A conduit with the tool's supply lines slides through a guide near the wrist of a robot. A split ring carries that guide on the fixed case of the forearm's reducer. Design one half; two like halves make the ring. Sizes are in mm from the front of the case's flange.

- Case: 196 across, up to 29. Screw heads on a 220 circle stand 8 high.
- The wrist's neck, 176 across, turns freely in front of the case.
- A plug on the neck begins at 89.
- Guide: foot 116 × 36, two M8 screws 98 apart across the arm. The conduit's centre lies 43 above the foot and 163 from the forearm's axis.
- Pull on the guide: up to 205 N.
- It must go on with the wrist in place.
- Weld spatter; 4,000 halves a year.

The wrist blocks the way for a closed ring, hence two halves. Making them alike means one pattern: each has one tapped and one clear hole for the M6 screws that draw the pair together.

Aluminium A356 keeps weight off the end of the forearm, and sand casting suits a short thick ring with a pad on its back.

The seat is bored 196 mm over 18 mm, and a step behind it stops the ring against the front of the case. The ring then spans 11 to 73 mm, clear of the screw heads and the plug. Past the seat it is at least 188 mm inside, which leaves 6 mm round the turning neck.

A 2 mm gap between the halves lets them grip. The pull makes 205 × 0.163 = 33 N m. With only 5 kN in each screw, friction holds about 235 N m.

The pad lies 120 mm from the axis, so the guide puts the conduit at 163 mm.

The model, in CadQuery:

```python
"""Wrist collar, one half. x runs forward along the forearm's axis; x = 0 is the ring's rear face, 11 in front of the case's flange. The pad looks along +y."""

import math
import cadquery as cq

PITCH = {6: 1, 8: 1.25}
CLEAR = {6: 6.6}
DRAFT = 1.5
LEAD = 0.8

SPIGOT = 196
SADDLE_SCREWS = (-49, 49)
COLLAR_CLAMP = (36, 120)
COLLAR_GAP = 1
COLLAR = [(0, 94), (0, 116), (62, 114.5), (62, 95.5)]
COLLAR_SEAT, COLLAR_SCREW_R, COLLAR_GRIP = 18, 107, 12  # the screws stand over the middle of the seat, and draw the halves onto it across the gap


def tapped(size, depth):
    """A tapped hole with its drill point; it opens at the origin and runs along -y."""
    pitch = PITCH[size]
    r, core = size / 2, round(size - pitch + 0.01, 1) / 2
    deep = depth + 2 * pitch  # how deep the drill's full diameter goes
    tip = deep + core * math.tan(math.radians(20))
    return (
        cq.Workplane("XY")
        .polyline([(0, 0), (r, 0), (r, -depth), (core, -depth), (core, -deep), (0, -tip)])
        .close()
        .revolve(360, (0, 0), (0, 1))
    )


def wrist_collar_casting():
    ring = (
        cq.Workplane("XZ")
        .polyline(COLLAR)
        .close()
        .revolve(360, (0, 0), (1, 0))
        .faces(">X").edges(cq.selectors.RadiusNthSelector(-1)).fillet(5)
        .faces(">X").edges(cq.selectors.RadiusNthSelector(0)).fillet(2)
    )
    pad = (
        cq.Workplane("ZX", origin=(COLLAR_CLAMP[0], 96, 0))
        .placeSketch(cq.Sketch().rect(124, 44).vertices().fillet(8))
        .extrude(COLLAR_CLAMP[1] - 96, taper=DRAFT)
        .faces(">Y").edges().fillet(3)
    )
    other_half = cq.Workplane("ZX", origin=(0, -150, 0)).rect(300, 300).extrude(150 + COLLAR_GAP)
    return ring.union(pad).cut(other_half)


# A round seat with a flat floor
r = SPIGOT / 2
seat = (
    cq.Workplane("XZ")
    .polyline([(0, 0), (0, r + LEAD), (LEAD, r), (COLLAR_SEAT, r), (COLLAR_SEAT, 0)])
    .close()
    .revolve(360, (0, 0), (1, 0))
)

# The screws that join the halves: one thread, one clearance hole with a flat-bottomed counterbore
screw_thread = (
    tapped(6, 14)
    .rotate((0, 0, 0), (1, 0, 0), 180)
    .translate((COLLAR_SEAT / 2, COLLAR_GAP, -COLLAR_SCREW_R))
)
screw_hole = (
    cq.Workplane("ZX", origin=(COLLAR_SEAT / 2, COLLAR_GAP, COLLAR_SCREW_R))
    .circle(CLEAR[6] / 2)
    .extrude(COLLAR_GRIP)
)
screw_head = (
    cq.Workplane("ZX", origin=(COLLAR_SEAT / 2, COLLAR_GRIP, COLLAR_SCREW_R + 6))
    .circle(23 / 2)
    .extrude(66 - COLLAR_GRIP)
)

part = wrist_collar_casting().cut(seat).cut(screw_thread).cut(screw_hole).cut(screw_head)
for s in SADDLE_SCREWS:
    part = part.cut(tapped(8, 16).translate((*COLLAR_CLAMP, s)))

result = part
```
